If the shoulder joint of our robot overruns backward, the lower arm lands on a rubber sleeve. You design the post inside that sleeve.

The turret has a bored socket of 28 mm, 26 mm deep, with an M8 thread going on from its floor. The sleeve is 39 mm long and 54 mm across, with a bore of 27.4 mm, and stands on the socket's face. The arm bears on it sideways, centred about 25 mm above that face. Nothing hard may stand out past the sleeve's end.

The motor's peak torque of 1,500 N m on a 115 mm lever makes 13 kN. A full-speed overrun will exceed that by an amount that we haven't measured, so leave a good reserve. The post must be replaceable after a crash. 300 a year.

The socket takes the bending and a screw only has to hold the post down. That makes it a plain turned piece, 65 mm long: 26 in the socket and 39 under the sleeve.

At the socket's mouth the section is 28 mm with a 9 mm hole, W = 2,130 mm³. 13 kN × 25 mm gives 152 MPa. Mild steel would leave little for a faster hit, so it is 42CrMo4, whose yield of at least 650 MPa, quenched and tempered, leaves a factor of four.

The diameter is 27.96 mm, an easy fit in the socket and a light stretch for the rubber. An M8 screw runs down the middle. Its head sits in a counterbore 10 mm deep, below the sleeve's end. Blackening is enough in a dry shop.

The model, in FreeCAD:

```python
"""Tall stop post."""

import math
import FreeCAD as App
import Part
from FreeCAD import Vector

LEAD_IN = 0.5  # chamfer on the turned edges
PLAY = 0.04  # comes off the diameter of a spigot
CLEARANCE = {3: 3.4, 4: 4.5, 5: 5.5, 6: 6.6, 8: 9, 10: 11, 12: 14}
COUNTERBORE = {3: 6.5, 4: 8, 5: 10, 6: 11, 8: 15, 10: 18}


def spin(profile):
    """Revolves a profile of (radius, height) about the z axis."""
    points = [Vector(r, 0, z) for r, z in profile]
    face = Part.Face(Part.makePolygon(points + points[:1]))
    return Part.makeSolid(face.revolve(Vector(0, 0, 0), Vector(0, 0, 1), 360).Shells[0])


def stepped(*steps):
    """The outside of a turned piece from (diameter, from, to), with a lead-in at each corner."""
    points = []
    for k, (d, start, end) in enumerate(steps):
        before, after = (steps[i][0] if 0 <= i < len(steps) else 0 for i in (k - 1, k + 1))
        points += [(d / 2 - LEAD_IN, start), (d / 2, start + LEAD_IN)] if d > before + 1.5 else [(d / 2, start)]
        points += [(d / 2, end - LEAD_IN), (d / 2 - LEAD_IN, end)] if d > after + 1.5 else [(d / 2, end)]
    return points


def bored(*steps):
    """The inside of a turned piece from (diameter, from, to), with a lead-in at each mouth and shoulder."""
    points = []
    for k, (d, start, end) in enumerate(steps):
        before, after = (steps[i][0] if 0 <= i < len(steps) else math.inf for i in (k - 1, k + 1))
        points += [(d / 2 + LEAD_IN, start), (d / 2, start + LEAD_IN)] if d < before - 1.5 else [(d / 2, start)]
        points += [(d / 2, end - LEAD_IN), (d / 2 + LEAD_IN, end)] if d < after - 1.5 else [(d / 2, end)]
    return points


def turned(outside, inside):
    """A round piece along z: steps (diameter, from, to) outside and inside."""
    return spin(stepped(*outside) + bored(*inside)[::-1])


STOP_D = 28
STOP_SOCKET = 26
STOP_SEAT = 10
STOP_H = {"short": 24, "tall": 39, "elbow": 26}


def stop_sizes(kind):
    high = STOP_H[kind]
    outside = [(STOP_D - PLAY, -STOP_SOCKET, high)]
    inside = [(CLEARANCE[8], -STOP_SOCKET, high - STOP_SEAT), (COUNTERBORE[8], high - STOP_SEAT, high)]
    return outside, inside


result = turned(*stop_sizes("tall"))
Part.show(result)
```
